Customers bolt their grippers to this piece at the end of a robot arm. Heights count from the output face of the last reducer, toward the tool.

The output is 54 mm across, with its edge free for at least 2 mm below the face. It has eight M3 threads on a 47 mm circle, the first at 22.5°, and takes a 3 mm dowel at 45° on that circle. Round it stands the fixed housing, 87 mm across and bored 72 mm, level with the output face.

A lip seal, 16 mm outside and 3 high, sits at height 0 to 3, round a fixed 12 mm tube that ends at height 4. An O-ring in the output face, in a groove from 21.5 to 25.5 mm across, seals against this piece and needs a flat, unbroken face there.

The tool side follows ISO 9409-1-31.5-4-M5 with a 40 h8 spigot, a 20 H7 pilot 6 deep and a 5 H7 dowel hole at 0°. The spigot's face is at height 10. At 180° a 3 mm gauge pin must pass at radius 43.

Loads: 6 kg, 23 N m. Tools are changed often. 1,500 a year.

Nearly every surface is round and must run true, so the flange is turned from bar. Frequent tool changes would rub off paint or plating. Stainless 303 stays clean when bare, and machines well.

A lip 2 mm deep, bored 54 mm, centres the flange on the reducer's output. The disc is 87 mm wide to match the housing and stays 0.7 mm clear of it. On it stands the 40 mm spigot, 4 mm high.

The eight M3 heads lie in counterbores 6 mm wide and 3.2 deep, so tools can sit flat over them. They just fit beside the spigot, with 0.5 mm between. At 23 N m each screw has to hold 23 / 0.0235 / 8 = 122 N by friction, which is little for an M3.

The M5 threads run through 10 mm of metal, twice their diameter. From the reducer's side a 16 mm seat takes the lip seal. A notch through the disc's edge takes the gauge pin.

CAD program (CadQuery, mm):

```python
"""Tool flange. z = 0 is the free end of the lip, 2 mm below the reducer's output face; z points toward the tool."""

import cadquery as cq

FLANGE_FACE = 80
LEAD_IN = 0.5
SLIP = 0.04
CLEAR = {3: 3.4}
SIZE_14 = {"out_d": 54, "out_pcd": 47, "screw": 3}
ZERO_PIN, ZERO_NOTCHES = 3, {"J6": (43, 180)}
BELL_END = 74
BELL_D = 87
LIP_SEAL = (12, 16, 3)
TOOL_PCD, TOOL_SPIGOT_D, TOOL_SPIGOT_H, TOOL_PILOT_D, TOOL_PILOT_DEPTH, TOOL_DOWEL_D, FLANGE_BORE = 31.5, 40, 4, 20, 6, 5, 13  # ISO 9409-1-31.5-4-M5: 40 h8, 20 H7, 5 H7

FLANGE_LIP, FLANGE_WEB = 2, FLANGE_FACE - BELL_END
FLANGE_T = FLANGE_LIP + FLANGE_WEB + TOOL_SPIGOT_H
FLANGE_DISC = cq.Workplane("XY", origin=(0, 0, FLANGE_LIP + FLANGE_WEB))
TOOL_FACE = cq.Workplane("XY", origin=(0, 0, FLANGE_T))
FLANGE_COUNTERBORE = (6, 3.2)

lip_r, lip_bore_r = SIZE_14["out_d"] / 2 + 2, SIZE_14["out_d"] / 2
spigot_r, pilot_r = (TOOL_SPIGOT_D - SLIP / 2) / 2, TOOL_PILOT_D / 2
outside = [
    (lip_r - LEAD_IN, 0),
    (lip_r, LEAD_IN),
    (lip_r, FLANGE_LIP + 0.7),
    (BELL_D / 2, FLANGE_LIP + 0.7),
    (BELL_D / 2, FLANGE_LIP + FLANGE_WEB),
    (spigot_r, FLANGE_LIP + FLANGE_WEB),
    (spigot_r, FLANGE_T - LEAD_IN),
    (spigot_r - LEAD_IN, FLANGE_T),
]
bore = [
    (pilot_r + LEAD_IN, FLANGE_T),
    (pilot_r, FLANGE_T - LEAD_IN),
    (pilot_r, FLANGE_T - TOOL_PILOT_DEPTH),
    (FLANGE_BORE / 2, FLANGE_T - TOOL_PILOT_DEPTH),
    (FLANGE_BORE / 2, FLANGE_LIP + LIP_SEAL[2]),
    (LIP_SEAL[1] / 2, FLANGE_LIP + LIP_SEAL[2]),
    (LIP_SEAL[1] / 2, FLANGE_LIP),
    (lip_bore_r, FLANGE_LIP),
    (lip_bore_r, LEAD_IN),
    (lip_bore_r + LEAD_IN, 0),
]
part = cq.Workplane("XZ").polyline(outside + bore).close().revolve(360, (0, 0), (0, 1))

# Zero notch, open at the rim
notch_r, notch_angle = ZERO_NOTCHES["J6"]
notch = (
    cq.Workplane("XY", origin=(0, 0, FLANGE_LIP))
    .center(notch_r + 5 / 2, 0)
    .slot2D(5 + ZERO_PIN, ZERO_PIN)
    .extrude(FLANGE_WEB + 1)
    .rotate((0, 0, 0), (0, 0, 1), notch_angle)
)
part = part.cut(notch)

# Reducer screws and dowel
part = (
    part.copyWorkplane(FLANGE_DISC)
    .polarArray(SIZE_14["out_pcd"] / 2, 22.5, 360, 8)
    .cboreHole(CLEAR[3], *FLANGE_COUNTERBORE)
    .copyWorkplane(FLANGE_DISC)
    .polarArray(SIZE_14["out_pcd"] / 2, 45, 360, 1)
    .hole(SIZE_14["screw"])
)

# Tool screws and dowel
part = (
    part.copyWorkplane(TOOL_FACE)
    .polarArray(TOOL_PCD / 2, 45, 360, 4)
    .hole(5)
    .copyWorkplane(TOOL_FACE)
    .pushPoints([(TOOL_PCD / 2, 0)])
    .hole(TOOL_DOWEL_D)
)

result = part
```
